- Input gear of a planetary stage: with a fixed 84-tooth ring it must give 8:1.
- Three planets round it, 24 mm off the axis: 36 teeth, module 1, 20°, profile shift -0.4. They span 0.6 to 20.6, measured from this part's free end.
- It is carried by a steel hub whose face stands at 21.5. The hub has a 10 JS5 hole, 10.5 deep with a 0.6 chamfer, which opens into the wider bore for the motor shaft, and is at least 21 across there.
- Torque 24.7 N m at peak, reversing, up to 6,000 rpm. Flank pressure about 1,200 MPa.
- It must run true to the hub and never slip.
- Tooth flanks can't be finished in-house once hard.

For 8:1 against 84 teeth the sun has 12. A 20° gear that small is undercut unless it is shifted by about 0.3; the +0.4 that matches the planets clears that. Tips come to 14.8 and roots to 10.3.

The shank is 10.04, just under the roots, so the hob runs out over it and the teeth can end right at the hub's face. Ground to js5, ±0.004, and pressed in dry, it has 0.033 of interference at the least. Over 9.6 mm of contact and at a friction of 0.10 that holds about 40 N m, against the 24.7 needed, so there is no key to weaken a 10 mm shank. A ground 0.5 fillet at its root lies inside the hub's chamfer.

16MnCr5, hobbed between centres and case-hardened, gives hard flanks over a tough core. Shank and fillet are ground; the flanks are honed outside.

The model, in build123d:

```python
"""Sun pinion. Origin: its free end. The shank lies under the roots, so the hob runs out over it."""

from math import acos, cos, hypot, pi, radians, sin, tan
from build123d import *

LEAD = 0.5  # lead-in chamfer
SMALL_LEAD = 0.3
MODULE, PRESSURE_ANGLE = 1, 20
SUN_TEETH = 12
SHIFT = 0.4  # plus on the sun, minus on planets and ring
THINNING = 0.016  # off every tooth
SUN_D = MODULE * (SUN_TEETH + 2 + 2 * SHIFT)
CENTRE_ANGLE = 60
SUN_CENTRE = 3
SUN_W, SHANK_D, SHANK_L, SHANK_PRESS = 21.5, 10, 10.5, 0.04
SHANK_FILLET = 0.5
BASE, TOP = (Align.CENTER, Align.CENTER, Align.MIN), (Align.CENTER, Align.CENTER, Align.MAX)


def polar(r, degrees):
    return r * cos(radians(degrees)), r * sin(radians(degrees))


def barrel(d, z0, z1, mode=Mode.ADD):
    """A cylinder on the axis, from z0 to z1."""
    with Locations((0, 0, z0)):
        Cylinder(d / 2, z1 - z0, align=BASE, mode=mode)


def rims(piece, *places):
    """The round edges about the axis at these (diameter, z)."""
    return [e for e in piece.edges().filter_by(GeomType.CIRCLE) for d, z in places
            if abs(2 * e.radius - d) < 1e-3 and (e.arc_center - Vector(0, 0, z)).length < 1e-3]


def centre_depth(mouth):
    return mouth / 2 / tan(radians(CENTRE_ANGLE / 2))


def centre_hole(mouth):
    """The tool body of a centre that runs down from z = 0."""
    with BuildPart(mode=Mode.PRIVATE) as cone:
        Cone(0, mouth / 2, centre_depth(mouth), align=TOP)
    return cone.part


def front(z):
    """A face at z that looks toward -Z; angles on it count the other way."""
    return Plane((0, 0, z), x_dir=(1, 0, 0), z_dir=(0, 0, -1))


def back(z):
    return Plane.XY.offset(z)


def half_tooth(r, teeth, shift, thinning):
    """Half the angle, in degrees, that an involute tooth takes at radius r."""
    alpha = radians(PRESSURE_ANGLE)
    roll = acos(MODULE * teeth / 2 * cos(alpha) / r)
    return ((pi / 2 + 2 * shift * tan(alpha) - thinning / MODULE) / teeth + tan(alpha) - alpha - tan(roll) + roll) * 180 / pi


def hobbed_gap(teeth, shift):
    """The gap between two teeth of an outer gear, about +X: involute flanks on a round root."""
    alpha, pitch_r = radians(PRESSURE_ANGLE), MODULE * teeth / 2
    root_r, past_r = pitch_r + MODULE * (shift - 1.25), pitch_r + MODULE * (shift + 1.1)
    form_r = hypot(pitch_r * cos(alpha), pitch_r * sin(alpha) - MODULE * (1 - shift) / sin(alpha))
    radii = [form_r + (past_r - form_r) * (k / 6) ** 1.5 for k in range(7)]
    flank = [polar(r, 180 / teeth - half_tooth(r, teeth, shift, THINNING)) for r in radii]
    other = [(x, -y) for x, y in flank]
    with BuildSketch(mode=Mode.PRIVATE) as gap:
        with BuildLine():
            ThreePointArc(other[0], (root_r, 0), flank[0])
            Spline(flank)
            Polyline(flank[-1], (past_r + MODULE, 0), other[-1])
            Spline(other)
        make_face()
    return gap.sketch


def cut_teeth(gap, teeth, z0, z1):
    """Cuts all gaps from z0 to z1, with a tooth on +X."""
    with BuildSketch(Plane.XY.offset(z0)) as gaps:
        with PolarLocations(0, teeth, 180 / teeth):
            add(gap)
    extrude(gaps.sketch, z1 - z0, dir=(0, 0, 1), mode=Mode.SUBTRACT)


shank, end = SHANK_D + SHANK_PRESS, SUN_W + SHANK_L
with BuildPart() as sun:
    barrel(SUN_D, 0, SUN_W)
    barrel(shank, SUN_W, end)
    chamfer(rims(sun, (SUN_D, 0)), LEAD)
    chamfer(rims(sun, (shank, end)), SMALL_LEAD)
    fillet(rims(sun, (shank, SUN_W)), SHANK_FILLET)
    with Locations(front(0), back(end)):
        add(centre_hole(SUN_CENTRE), mode=Mode.SUBTRACT)
    cut_teeth(hobbed_gap(SUN_TEETH, SHIFT), SUN_TEETH, 0, SUN_W + SHANK_FILLET)

result = sun.part
```
